Close off a spare cable outlet on a robot's junction box. Customers who need the outlet will take the closure off and keep it.

- The outlet is a 25 mm hole in the middle of a flat, round boss, 56 mm across.
- Four M4 threads surround it on a 44 mm circle, evenly spaced.
- A soft foam gasket, 2 mm thick, lies on the boss and must be squeezed evenly to 1.3 mm.
- Nothing loads it except its screws and an occasional knock. The room is dusty, and the boss slopes, so water must not collect on top.
- 300 a year.

This is a lid with no load, so a plain disc is enough. I laser-cut it from S235 sheet, tumble the edges and powder-coat it.

It is 56 mm across, flush with the boss, so there is no ledge to catch a sleeve or hold dirt. Both faces are flat, and water runs off the slope.

Four 4.5 mm holes on the 44 mm circle leave 3.75 mm of metal to the rim. Neighbouring screws are 31 mm apart. Over that distance a 5 mm plate stays flat against soft foam, and the gasket is squeezed evenly. The disc has no front or back and fits in any of four positions, so it cannot go on wrongly.

The model, in build123d:

```python
"""Cable cap."""

import math
from collections import namedtuple
from build123d import *

CLEAR = {3: 3.4, 4: 4.5, 5: 5.5, 6: 6.6, 8: 9, 10: 11, 12: 13.5, 14: 15.5}


def polar(r, angle):
    return r * math.cos(math.radians(angle)), r * math.sin(math.radians(angle))


def ring(d, count, start=0):
    """Points evenly spaced on a circle of diameter d."""
    return [polar(d / 2, start + 360 * k / count) for k in range(count)]


CAP_D = 56
CAP_T = 5
CAP_SCREWS = ring(44, 4, 45)
Blank = namedtuple("Blank", "face holes thickness tapped", defaults=((),))
CABLE_CAP = Blank(Face(Wire.make_circle(CAP_D / 2)), [(*p, CLEAR[4]) for p in CAP_SCREWS], CAP_T)
blank = CABLE_CAP

with BuildPart() as part:
    with BuildSketch():
        add(blank.face)
        for x, y, d, *_ in (*blank.holes, *blank.tapped):
            with Locations((x, y)):
                Circle(d / 2, mode=Mode.SUBTRACT)
    extrude(amount=blank.thickness)

result = part.part
```
